Structural floor of a robot's outer arm; 4,000 a year.
- Datum: underside z 0, elbow axis (0, 0), x toward the tool shaft at (175, 0).
- Elbow reducer, from above: body Ø63, flange Ø79 at z 18.6, six M4 on Ø71.
- Spline nut, from below: ring Ø48, flange Ø64 at z 10.3, four M4 on Ø56.
- Screw nut plate, z 62.8: M4 at (175, ±36.2), (148.5, ±34); 4 mm dowels at (161.5, ±35).
- Lift motor plate, z 47.8: M4 at (95, -49.5), (68, -49.8), (105, -22).
- Rotation motor plate, z 32.8: M4 at (76, 51.7), (52, 51.7), (48, 0).
- Countershaft housing, neck Ø22.5, at (116, 8.3), seat z 4, two M4 16 aside; shifts 1.5 either way toward the shaft.
- Stop block below: M4 at (46, ±11), 6 mm dowel at (48, 0); takes 700 N.
- Covers: M4 above at (140, ±45.7), z 33.5; M3 below at (175, ±36.2). The upper one, 2.5 mm thick, goes on over the frame; outside, at its rim (z 2.8), it is R47.8 round the shaft and 64.75 half wide at x 42, with its back at x -74.6.
- Cable plates, z 25.8: M4 at (-56, ±33), (30, -50.5), (19, -50.5).
- Shaft load 89 N upward; elbow torque 33 N m.

Many seats at different heights, all reached from above or below, suit a two-part die. I die-cast the frame in A380 as a shallow tray and mill only its underside, seats, post tops and holes.

Each plate stands on 8 mm posts that widen downward for draft. The tallest rise 62.8 mm and take the lift thrust, so ribs 3.6 mm thick tie them in pairs on each side. Pressing with 89 N bends the frame by 89 x 0.175 = 15.6 N m at the elbow, where spokes run from the reducer seat to the walls. Diagonal ribs under the drives link that seat to the posts.

The floor is 4 mm, raised behind the stop block. The spline nut's flange sits in a 65 mm room in the underside, so its screw heads stay above the datum. Slots for the countershaft housing give the belt its 1.5 mm either way. The dowel hole for the stop block is reamed 5.98, so the pin stays in the frame.

CAD program (CadQuery, mm):

```python
"""Link 2 frame.

The elbow axis (J2) is at the origin, but x and y run opposite to the brief's, so the shaft is at (-175, 0).
Heights are from the robot's table: the brief's z 0, the underside, is at 236.2. J3 is the lift, J4 the rotation.
"""

import math
import cadquery as cq

ARM_2 = 175
NOSE = (-ARM_2, 0)  # the shaft in link 2, whose origin is on J2; all heights are from the table
PITCH = {2.5: 0.45, 3: 0.5, 4: 0.7, 5: 0.8, 8: 1.25}
TAP_DRILL = {3: 2.5, 4: 3.3, 5: 4.2, 8: 6.8}
CLEAR = {3: 3.4, 4: 4.5, 5: 5.5}
DRILL_POINT = 140
RUN_OUT = 3  # pitches drilled beyond a blind thread
DOWEL_PRESS = 0.02  # an undersize reamer, where the fit alone keeps an m6 dowel in
LEAD_IN = 0.5


def polar(r, angle, about=(0, 0)):
    return (about[0] + r * math.cos(math.radians(angle)), about[1] + r * math.sin(math.radians(angle)))


def circle_of(d, count, start=0, about=(0, 0)):
    return [polar(d / 2, start + 360 * k / count, about) for k in range(count)]


def pair(x, y):
    return [(x, -y), (x, y)]


def slope(angle):
    return math.tan(math.radians(angle))


def heading(a, b):
    return math.degrees(math.atan2(b[1] - a[1], b[0] - a[0]))


def outline(discs, inset=0.0, z=0.0):
    """The wire of a string drawn counter-clockwise round discs (x, y, r)."""
    discs = [(x, y, r - inset) for x, y, r in discs]
    normals = [heading(a, b) - math.degrees(math.acos((a[2] - b[2]) / math.dist(a[:2], b[:2]))) for a, b in zip(discs, discs[1:] + discs[:1])]
    edges = []
    for k, disc in enumerate(discs):
        start, end, after = normals[k - 1], normals[k], discs[(k + 1) % len(discs)]
        sweep = (end - start) % 360
        edges.append(cq.Edge.makeThreePointArc(*[cq.Vector(*polar(disc[2], start + sweep * f, disc), z) for f in (0, 0.5, 1)]))
        edges.append(cq.Edge.makeLine(cq.Vector(*polar(disc[2], end, disc), z), cq.Vector(*polar(after[2], end, after), z)))
    return cq.Wire.assembleEdges(edges)


def both_sides(discs):
    """Discs of the +y side, from front to rear, and their mirror images."""
    inner = discs[discs[0][1] == 0 : len(discs) - (discs[-1][1] == 0)]
    return [(x, -y, r) for x, y, r in discs] + inner[::-1]


def oblong(x0, x1, y0, y1, r):
    return [(x0 + r, y0 + r, r), (x1 - r, y0 + r, r), (x1 - r, y1 - r, r), (x0 + r, y1 - r, r)]


def ruled(*wires):
    return cq.Solid.makeLoft(list(wires), True)


def drafted(discs, z0, z1, draft, inset=0.0):
    """An outline that has its size at z0 and narrows toward z1."""
    return ruled(outline(discs, inset, z0), outline(discs, inset + abs(z1 - z0) * slope(draft), z1))


def cone(centre, d0, z0, z1, draft):
    """A boss or core of diameter d0 at z0 that widens toward z1 (narrows, with a negative draft)."""
    way = math.copysign(1, z1 - z0)
    return cq.Solid.makeCone(d0 / 2, d0 / 2 + abs(z1 - z0) * slope(draft), abs(z1 - z0), cq.Vector(*centre, z0), cq.Vector(0, 0, way))


def rods(points, d, z0, z1):
    return cq.Workplane("XY", origin=(0, 0, z0)).pushPoints(points).circle(d / 2).extrude(z1 - z0)


def group(solids):
    return cq.Workplane("XY").newObject(solids)


def drilled_depth(size, depth):
    return depth + RUN_OUT * PITCH[size]


def tapped_hole(size, depth):
    """A blind thread with the drilled hole under it."""
    core, floor = TAP_DRILL[size], -drilled_depth(size, depth)
    corners = [(0, 0), (size / 2, 0), (size / 2, -depth), (core / 2, -depth), (core / 2, floor), (0, floor - core / 2 / slope(DRILL_POINT / 2))]
    return cq.Workplane("XZ").polyline(corners).close().revolve(360, (0, 0, 0), (0, 1, 0)).val()


def seat(d, depth, lead=LEAD_IN):
    """A bore with a flat floor and a lead-in."""
    corners = [(0, -depth), (d / 2, -depth), (d / 2, -lead), (d / 2 + lead, 0), (0, 0)]
    return cq.Workplane("XZ").polyline(corners).close().revolve(360, (0, 0, 0), (0, 1, 0)).val()


def placed(tool, points, z, turn=0):
    """Copies of a hole at height z; a turn of 180 makes them enter from below."""
    return group([tool.moved(cq.Location(cq.Vector(x, y, z), cq.Vector(1, 0, 0), turn)) for x, y in points])


COVER_WALL = 2.5
FRAME_Z = 236.2
COVER_RIM = 239
SHOULDER = 272
COVER_HALF = 64.75
NOSE_R = 47.8
FLANK_TAPER = 10
GROOVE_SCREWS, GROOVE_FLOOR = pair(-140, 45.7), SHOULDER + 0.2


def cover_plan(tail, inset=0.0, corner=6.0):
    """Plan of link 2, drawn in by inset, with its flat back at x = tail."""
    widest, x = (-42, 0, COVER_HALF - inset), tail - corner
    y = (widest[2] - corner - (x - widest[0]) * math.sin(math.radians(FLANK_TAPER))) / math.cos(math.radians(FLANK_TAPER))
    return both_sides([(*NOSE, NOSE_R - inset), (-63, COVER_HALF - 300, 300 - inset), widest, (x, y, corner)])


LINK_UNDER = 192.3
LINK_THICK = 35
LINK_TOP = LINK_UNDER + LINK_THICK
DIE_STOCK = 0.5
GEAR_LONG = 37
OUTPUT_SEAT = 1.5
J2_OUTPUT_Z = LINK_TOP - OUTPUT_SEAT
J2_GEAR_Z = J2_OUTPUT_Z + GEAR_LONG
DOWEL = 4
DOWEL_LONG = 10
BELT_PITCH = 3
TEETH = {"J3 motor": 36, "screw nut": 40, "J4 motor": 20, "counter wheel": 45, "counter pinion": 18, "spline nut": 60}
BELTS = {"J3": ("J3 motor", "screw nut", 315), "J4 first": ("J4 motor", "counter wheel", 210), "J4 second": ("counter pinion", "spline nut", 243)}


def pitch_r(wheel):
    return TEETH[wheel] * BELT_PITCH / (2 * math.pi)


def centres(belt):
    """The centre distance that a stock belt length gives."""
    small, large, length = BELTS[belt]
    straight = length - math.pi * (pitch_r(small) + pitch_r(large))
    return (straight + math.sqrt(straight**2 - 8 * (pitch_r(large) - pitch_r(small)) ** 2)) / 4


COUNTER_LINE = -8
COUNTER_AT = polar(centres("J4 second"), COUNTER_LINE, NOSE)
RING_D = 48
RING_SCREWS = circle_of(56, 4, 45, NOSE)
SPLINE_SEAT_Z = 246.5
NUT_PLATE_Z = 299
J3_PLATE_Z = 284
J4_PLATE_Z = 269
FRAME_IN, FRAME_TAIL, FRAME_RIM_Z, FRAME_WALL, FRAME_FLOOR, FRAME_STEP = 3.3, 69, 262, 3.3, 4, -33
FLOOR_Z, NOSE_BOSS_D, NOSE_BOSS_Z, NOSE_ROOM_D = FRAME_Z + FRAME_FLOOR, 70.4, 253, 65
GEAR_BODY_D, GEAR_FLANGE_D, GEAR_FLANGE, GEAR_SCREWS = 63, 79, 8, circle_of(71, 6)
J2_SEAT_Z, POST_D = J2_GEAR_Z - GEAR_FLANGE, 8
NUT_POSTS = pair(NOSE[0], 36.2) + pair(-148.5, 34)
J3_POSTS, J4_POSTS = [(-95, 49.5), (-68, 49.8), (-105, 22)], [(-76, -51.7), (-52, -51.7), (-48, 0)]
FOOT_POSTS, BRACKET_POSTS, BLOCK_SCREWS = pair(56, 33), [(-30, 50.5), (-19, 50.5)], pair(-46, 11)
POSTS = [(NUT_POSTS, NUT_PLATE_Z), (J3_POSTS, J3_PLATE_Z), (J4_POSTS, J4_PLATE_Z), (FOOT_POSTS + BRACKET_POSTS, FRAME_RIM_Z)]
POST_THREAD, GEAR_THREAD, LOWER_THREAD = 10, 11, 7
COUNTER_HOLE, COUNTER_PAD, COUNTER_SCREWS, TAKE_UP = 24, 45, pair(0, 16), 3  # slots let the countershaft housing move 1.5 either way, to tighten its belt to the spline nut
NUT_DOWELS, BLOCK_DOWEL_AT, BLOCK_DOWEL, BLOCK_DOWEL_LONG = pair(-161.5, 35), J4_POSTS[2], 6, 12
SIDE_RIBS = [(NUT_POSTS[1], NUT_POSTS[3], NUT_PLATE_Z - 3), (NUT_POSTS[3], (-151, 46.3), FRAME_RIM_Z - 1), ((0, 33), (0, 52), J2_SEAT_Z - 2), ((-23, 24), (-52, 58), J2_SEAT_Z - 2)]
FRAME_RIBS = SIDE_RIBS + [((a[0], -a[1]), (b[0], -b[1]), top) for a, b, top in SIDE_RIBS]
FRAME_RIBS += [((33, 0), (64, 0), J2_SEAT_Z - 2), ((-33, 0), J4_POSTS[2], J2_SEAT_Z - 2), (J4_POSTS[2], J3_POSTS[2], 252), (J4_POSTS[2], J3_POSTS[1], 252)]
FRAME_RIBS += [(J3_POSTS[2], J3_POSTS[0], 252), (J3_POSTS[2], NUT_POSTS[3], 257), (NUT_POSTS[2], J4_POSTS[0], FRAME_RIM_Z - 1)]
FRAME_RIB = 3.6


def moved(points, by):
    return [(x + by[0], y + by[1]) for x, y in points]


def slots(points, d):
    """Cutters through the floor for slots along the belt's line."""
    return cq.Workplane("XY", origin=(0, 0, FRAME_Z)).pushPoints(points).slot2D(TAKE_UP + d, d, COUNTER_LINE).extrude(FRAME_FLOOR + 0.1)


def frame_underside():
    """What the lower die forms: the raised rear floor, the spline nut's room, the J2 bore and the lead for the stop block's dowel."""
    low = FRAME_Z - DIE_STOCK - 1
    return group([
        ruled(outline(oblong(FRAME_STEP, 90, -70, 70, 2), z=low), outline(oblong(FRAME_STEP + 0.5, 90, -70, 70, 2), z=COVER_RIM)),
        cone(NOSE, NOSE_ROOM_D - 0.6, low, SPLINE_SEAT_Z - DIE_STOCK, -2),
        cone(NOSE, RING_D - 0.8, SPLINE_SEAT_Z - 1, NOSE_BOSS_Z, -2),
        cone((0, 0), GEAR_BODY_D - 0.6, COVER_RIM - 1, J2_SEAT_Z + DIE_STOCK, -1.5),
        cone(BLOCK_DOWEL_AT, BLOCK_DOWEL - 0.8, low, FRAME_Z + BLOCK_DOWEL_LONG / 2 + 1.5, -2),
    ])


def frame_casting():
    plan, low = cover_plan(FRAME_TAIL, FRAME_IN), FRAME_Z - DIE_STOCK
    body = drafted(plan, low, FRAME_RIM_Z, 1.5)
    room = (
        cq.Workplane(obj=drafted(plan, FRAME_RIM_Z + 1, FLOOR_Z, 2, FRAME_WALL + 0.4))
        .faces("<Z").edges().fillet(1)
        .cut(group([drafted(oblong(FRAME_STEP - 4, 90, -70, 70, 2), low, COVER_RIM + FRAME_FLOOR, 10)]))
    )
    part = cq.Workplane(obj=body).cut(room)
    part = part.union(group([cone(NOSE, NOSE_BOSS_D, NOSE_BOSS_Z, low + 1, 1.5), cone((0, 0), GEAR_BODY_D + 8, J2_SEAT_Z + DIE_STOCK, low + 1, 1.5)]))
    part = part.union(group([cone(COUNTER_AT, COUNTER_PAD - 2, FLOOR_Z + DIE_STOCK, low + 1, 5)]))
    for points, top in POSTS + [(GEAR_SCREWS, J2_SEAT_Z), (GROOVE_SCREWS, GROOVE_FLOOR - COVER_WALL - DIE_STOCK)]:
        part = part.union(group([cone(p, POST_D, top + DIE_STOCK, low + 1, 0.8) for p in points]))
    part = part.union(group([cone(p, POST_D, NUT_PLATE_Z + DIE_STOCK, low + 1, 0.8) for p in NUT_DOWELS] + [cone(BLOCK_DOWEL_AT, 2 * BLOCK_DOWEL, FLOOR_Z + 7, low + 1, 1.5)]))
    part = part.union(group([drafted([(*a, FRAME_RIB / 2), (*b, FRAME_RIB / 2)], top, low + 1, -0.8) for a, b, top in FRAME_RIBS]))
    part = part.union(group([cone(p, 9, FLOOR_Z + 3.5, low + 1, 1.5) for p in pair(-154, 30.5)]))  # keeps the die's steel short between the nose's boss and these walls
    beside_wall = NUT_POSTS[:2] + GROOVE_SCREWS + J3_POSTS[:2] + J4_POSTS[:2] + BRACKET_POSTS + FOOT_POSTS
    part = part.union(group([drafted([(x, y, 3.2), (x, 1.4 * y, 3.2)], FRAME_RIM_Z - 1, low + 1, -0.8).intersect(body) for x, y in beside_wall]))
    return part.cut(frame_underside())


def make_link_2_frame():
    part = frame_casting().cut(cq.Workplane("XY", origin=(-75, 0, FRAME_Z)).rect(400, 200).extrude(-10))
    for points, top in POSTS:
        part = part.cut(rods(points, POST_D + 2, top, top + 1))
        part = part.cut(placed(tapped_hole(4, POST_THREAD), points, top))
    part = part.cut(placed(tapped_hole(4, POST_THREAD), GROOVE_SCREWS, GROOVE_FLOOR - COVER_WALL))
    part = part.cut(rods([(0, 0)], GEAR_FLANGE_D + 3, J2_SEAT_Z, J2_SEAT_Z + 1))
    part = part.cut(rods([COUNTER_AT], COUNTER_PAD, FLOOR_Z, FLOOR_Z + 1))
    part = part.cut(placed(seat(GEAR_BODY_D, J2_SEAT_Z - FRAME_Z), [(0, 0)], J2_SEAT_Z))
    part = part.cut(placed(tapped_hole(4, GEAR_THREAD), GEAR_SCREWS, J2_SEAT_Z))
    part = part.cut(rods([NOSE], NOSE_ROOM_D, FRAME_Z, SPLINE_SEAT_Z))
    part = part.cut(placed(seat(RING_D, NOSE_BOSS_Z - SPLINE_SEAT_Z + 1), [NOSE], SPLINE_SEAT_Z, 180))
    part = part.cut(rods(RING_SCREWS, 4, SPLINE_SEAT_Z, NOSE_BOSS_Z))
    part = part.cut(placed(tapped_hole(3, LOWER_THREAD), NUT_POSTS[:2], FRAME_Z, 180))
    part = part.cut(rods(BLOCK_SCREWS, CLEAR[4], FRAME_Z, FLOOR_Z + 0.1))
    part = part.cut(rods([BLOCK_DOWEL_AT], BLOCK_DOWEL - DOWEL_PRESS, FRAME_Z, FRAME_Z + BLOCK_DOWEL_LONG / 2 + 2))
    part = part.cut(slots([COUNTER_AT], COUNTER_HOLE)).cut(slots(moved(COUNTER_SCREWS, COUNTER_AT), CLEAR[4]))
    part = part.cut(rods(NUT_DOWELS, POST_D + 2, NUT_PLATE_Z, NUT_PLATE_Z + 1))
    return part.cut(rods(NUT_DOWELS, DOWEL, NUT_PLATE_Z - DOWEL_LONG / 2 - 2, NUT_PLATE_Z))


result = make_link_2_frame()
```
